This bracket hangs the right leg on the pelvis. Datum: middle of the hip's pitch axis; x forward, y left, z up, in mm.

- Hip servo: turning faces at y ±20, each with four M2 threads on a 16 circle. The leg swings 135 degrees forward and 90 back. Its yoke, 28 wide, has tips at x ±23, z −12.5 when standing; its screw heads stand out to x ±25, between z −14 and −34.
- Pelvis: end flanges with inner faces at x ±29.5 and 3.4 holes at y 23, z 4 and 24.5. Between them a side wall fills y 25 to 27.8; near the flanges only its band from z 8.1 to 20.5 remains. Motors begin at y 28.
- Waist gears of radius 20.5 turn round a fore-and-aft line at y 38, z 45.

One leg may carry the whole robot: 33 N and a 1.3 N m tilting moment. The servo stalls at 1.8 N m. Falls happen. 60 a year.

The servo turns at both ends, so the bracket is a U over it: a 5 mm plate on the pelvis side, a 4 mm plate outside and a bridge between. The swing decides where the bridge goes. With the leg 135 degrees forward, the yoke's front tip arrives at x −7, z 25. The bridge therefore lies at the rear, its underside at z 25.5 and ending at x −11.5. With the leg 90 degrees back, the yoke's screw heads pass 0.5 mm under it.

At each end of the inner plate, two posts grip the pelvis's wall band from above and below with 0.1 mm of play. They carry the weight in shape. The tilting moment loads the M3 screws, whose upper and lower pairs are 20.5 mm apart, with 1,300 / 20.5 = 63 N a pair; they run in brass inserts.

The upper posts would reach within 17.4 mm of the gears' axis, so I cut that edge at 45 degrees, which leaves 21.2.

It is printed in PLA, standing on its rear end. The layers then run round the U, as the load does. The bridge and the outer plate begin 3.9 mm above the bed, so they need support.

The part in CadQuery (millimetres):

```python
"""Right hip bracket."""

from math import acos, atan2, cos, degrees, hypot, radians, sin
import cadquery as cq

HIP_Y = 38
WAIST_Z = 45  # hip pitch axis to waist centre
TWIN = 36
HORN_UP = 2
HORN_CIRCLE = 16
TWIN_FACE = TWIN / 2 + HORN_UP
MINI_W = 20
WALL = 3  # under the head of a horn or case screw
SLIP = 0.2  # a side, round a part that is pushed into a print
GAP = 0.5  # between links that turn past each other
LEAD = 0.4  # lead-in chamfer
M2 = (2.3, 4.3)
INSERT_D, HIP_INSERT_L = 4, 6  # heat-set: outside, length
CLOSE = 0.1  # a side, at a pilot or key that locates a print
LEG_T = 4
HIP_INNER_T, HIP_HALF, HIP_BRIDGE = 5, 25.5, (25.5, 31)
PINION_HORN_Z = -24.5
PELVIS_FLANGE = 19
PELVIS_BOLT_Y, PELVIS_BOLT_Z, HIP_POST = 15, (-41, -20.5), 8  # each bolt enters a square post of a hip bracket
SIDE_GEAR_BACK = 29
PELVIS_INSIDE = SIDE_GEAR_BACK + GAP
PLANES = {"X": "YZ", "Y": "XZ", "Z": "XY"}
CENTRE = [(0, 0)]


def level(axis, at):
    return cq.Workplane(PLANES[axis]).workplane(offset=along(axis, at))


def along(axis, distance):
    """A distance along the axis, measured on the normal of its plane."""
    return -distance if axis == "Y" else distance


def sign(value):
    return 1 if value > 0 else -1


def polar(radius, angle, centre=(0, 0)):
    return centre[0] + radius * cos(radians(angle)), centre[1] + radius * sin(radians(angle))


def hull(axis, start, end, *circles):
    """A plate with the taut outline round circles (x, y, radius), listed anticlockwise; radius 0 is a corner."""
    pairs = list(zip(circles, circles[1:] + circles[:1]))
    normals = [degrees(atan2(b[1] - a[1], b[0] - a[0]) - acos((a[2] - b[2]) / hypot(b[0] - a[0], b[1] - a[1]))) for a, b in pairs]
    sketch = level(axis, start).moveTo(*polar(circles[0][2], normals[0], circles[0]))
    for (_, b), leaves, follows in zip(pairs, normals, normals[1:] + normals[:1]):
        sketch = sketch.lineTo(*polar(b[2], leaves, b))
        if b[2]:
            sketch = sketch.threePointArc(polar(b[2], leaves + (follows - leaves) % 360 / 2, b), polar(b[2], follows, b))
    return sketch.close().extrude(along(axis, end - start))


def slab(axis, start, end, *corners):
    """Extrudes a polygon between two levels."""
    return level(axis, start).polyline(corners).close().extrude(along(axis, end - start))


def boss(axis, start, end, diameter, spots=CENTRE):
    return level(axis, start).pushPoints(spots).circle(diameter / 2).extrude(along(axis, end - start))


def horn_holes(body, axis, horn, face):
    """Four holes for a servo horn, and the window for its centre screw."""
    head = horn + sign(face - horn) * WALL
    spots = [polar(HORN_CIRCLE / 2, angle) for angle in (0, 90, 180, 270)]
    return (
        body.cut(boss(axis, head, horn, M2[0], spots))
        .cut(boss(axis, face, head, M2[1], spots))
        .cut(boss(axis, horn, face, 7))
    )


TONGUE = (PELVIS_BOLT_Z[0] + HIP_POST / 2 + CLOSE, PINION_HORN_Z)  # the levels of the pelvis's wall between the posts


def make_left_hip_bracket():
    """Round the hip servo. The bridge lies at the rear, so that the leg can swing high in front. At each end two posts grip the pelvis's wall between them."""
    inner, outer, (under, top), reach = -TWIN_FACE - HIP_INNER_T, TWIN_FACE + LEG_T, HIP_BRIDGE, PELVIS_INSIDE - CLOSE
    tip, root = MINI_W / 2 + 2 * SLIP - HIP_Y, PELVIS_FLANGE - HIP_Y
    bolts = [(PELVIS_BOLT_Y - HIP_Y, z + WAIST_Z) for z in PELVIS_BOLT_Z]
    low, high = TONGUE[0] + WAIST_Z - CLOSE, TONGUE[1] + WAIST_Z + CLOSE

    bracket = hull("Y", TWIN_FACE, outer, (0, 0, 12), (HIP_HALF - 2, top - 6, 2), (HIP_HALF - 2, top - 2, 2), (-HIP_HALF, top, 0), (-HIP_HALF, under - 2, 0))
    bracket = bracket.union(hull("Y", inner, -TWIN_FACE, (0, 0, 12), (reach, 0, 0), (reach, top, 0), (-reach, top, 0), (-reach, 0, 0)))
    bracket = bracket.union(slab("Y", inner, outer, (-HIP_HALF, under), (-11.5, under), (-6, top), (-HIP_HALF, top)))
    for side in (-1, 1):
        for grip, far in ((low, 0), (high, top)):
            lead = LEAD * sign(far - grip)
            bracket = bracket.union(slab("X", side * (reach - HIP_POST), side * reach, (tip, grip + lead), (tip + LEAD, grip), (root, grip), (root, far), (tip, far)))
        bracket = bracket.cut(slab("Z", 0, top, (side * reach, tip), (side * reach, tip + 1), (side * (reach - LEAD), tip)))
    bracket = bracket.cut(slab("X", -reach, reach, (inner + 3, top), (tip, top), (tip, top - 3 - inner + tip)))  # clears the side gears
    bracket = bracket.cut(slab("X", -HIP_HALF, HIP_HALF, (outer, top), (outer - 2, top), (outer, top - 2)))
    bracket = horn_holes(bracket, "Y", TWIN_FACE, outer)
    bracket = horn_holes(bracket, "Y", -TWIN_FACE, inner)
    for side in (-1, 1):
        bracket = bracket.cut(slab("X", -HIP_HALF, HIP_HALF, (side * TWIN_FACE, -10.5), (side * TWIN_FACE, -12.5), (side * (TWIN_FACE + 0.7), -12.5)))
        bracket = bracket.cut(boss("X", side * reach, side * (reach - HIP_INSERT_L), INSERT_D, bolts))
        bracket = bracket.cut(boss("X", side * reach, side * (reach - HIP_INSERT_L - 1), 3.2, bolts))
    return bracket.faces("<X or >X").edges("%CIRCLE").chamfer(LEAD)


result = make_left_hip_bracket().mirror("XZ")
```
